Design the bracket that carries a small robot's head, a standard eared servo standing upright between the shoulders.

Datum: the inner face of the torso's back plate, on the centre line, level with the plate's fixing holes; x sideways, y forward, z up. Millimetres.

- Back plate: 1.5 thick, with M3 clearance holes at x ±7.3, z 0. Screws come from behind.
- Servo: the rear face of its lower ear lies at y 27.75, with holes at x ±5, z 5. Screws come from the front. The case is 20 wide and starts at z 9; the head's highest point is at z 56.
- Shoulder servos stand at x ±29.
- M3 nuts, 5.5 across flats and 2.4 high, sit on the back plate's inner face at x ±18, z 3.
- Nobody can reach a nut inside the torso.
- A 20 N push at the top of the head, from behind, must leave no lasting bend.
- 500 a year.

Two parallel faces 27.75 mm apart, both screwed from outside, call for a channel with threads in its legs. It is laser-cut from 5052-H32 and bent up on the brake.

The sheet is 3 mm thick, for two reasons. An M3 thread gets six turns, where 1.5 mm would give three. And the push bends the back leg by 20 × 56 = 1,120 N·mm. Across its two holes 18 mm of width remains, so the stress is 1,120 / (18 × 3² / 6) = 41 MPa. In 1.5 mm sheet it would be 166 MPa, too near the yield of about 190.

The channel is 24 mm wide, which covers both hole pairs and leaves 2.8 mm to the nut on each side and 17 mm to each shoulder servo. Its legs end at z 9, level with the underside of the case. The back leg's holes lie 1 mm from the bend, so the holes are drilled and tapped after bending.

The model, in OpenSCAD:

```openscad
// Head mount. A channel between the back plate and the head servo's lower ear.
// Here y points backward, and the brief's datum lies at y 20.25, z 78.

$fn = 96;
eps = 0.01;

SERVO_L = 40;
SERVO_H = 40.5;
SERVO_NOSE = 10;  // axis to the near end
SERVO_TAIL = SERVO_L - SERVO_NOSE;
M3 = 3;
FACE = SERVO_H / 2;
EAR_Z = 7.5;
EAR_PITCH = 48;
EAR_ACROSS = 10;
HEAD_Z = 117;
MOUNT_BOLT = [7.3, 78];
MOUNT_W = 24;
MOUNT_T = 3;  // thick enough for a knock on the head and for M3 threads
MOUNT_FOOT = 69.5;
MOUNT_ROUND = 1.5;
EAR_BOLT = [EAR_ACROSS / 2, HEAD_Z - SERVO_L / 2 + SERVO_NOSE - EAR_PITCH / 2];
MOUNT_TAPS = [
    for (tap = [[EAR_BOLT, -EAR_Z, 1], [MOUNT_BOLT, FACE, -1]], s = [1, -1])
        [[s * tap[0][0], tap[1], tap[0][1]], tap[2]]
];  // mouth, direction along y

top = HEAD_Z - SERVO_TAIL;
bend = 2 * MOUNT_T;  // outer radius of the bends

// A trough with its bottom corners rounded by r about the centres of the bends.
module trough(r, rim) {
    hull() {
        for (y = [-EAR_Z + bend, FACE - bend])
            translate([y, MOUNT_FOOT + bend])
                circle(r);
        translate([-EAR_Z + bend - r, MOUNT_FOOT + bend])
            square([FACE + EAR_Z - 2 * (bend - r), rim - MOUNT_FOOT - bend]);
    }
}

// The section of the bent sheet, in y and z.
module section() {
    difference() {
        trough(bend, top + eps);
        trough(bend - MOUNT_T, top + 2 * eps);
    }
}

// The channel seen along y, with its upper corners rounded.
module front() {
    hull() {
        translate([-MOUNT_W / 2, MOUNT_FOOT - eps])
            square([MOUNT_W, eps]);
        for (s = [1, -1])
            translate([s * (MOUNT_W / 2 - MOUNT_ROUND), top - MOUNT_ROUND])
                circle(MOUNT_ROUND);
    }
}

module mount() {
    difference() {
        intersection() {
            rotate([90, 0, 90])
                linear_extrude(MOUNT_W + 2 * eps, center = true)
                    section();
            translate([0, FACE + eps, 0])
                rotate([90, 0, 0])
                    linear_extrude(FACE + EAR_Z + 2 * eps)
                        front();
        }
        for (tap = MOUNT_TAPS)
            translate(tap[0])
                rotate([-90 * tap[1], 0, 0])
                    translate([0, 0, -eps])
                        cylinder(h = MOUNT_T + 2 * eps, r = M3 / 2);
    }
}

mount();
```
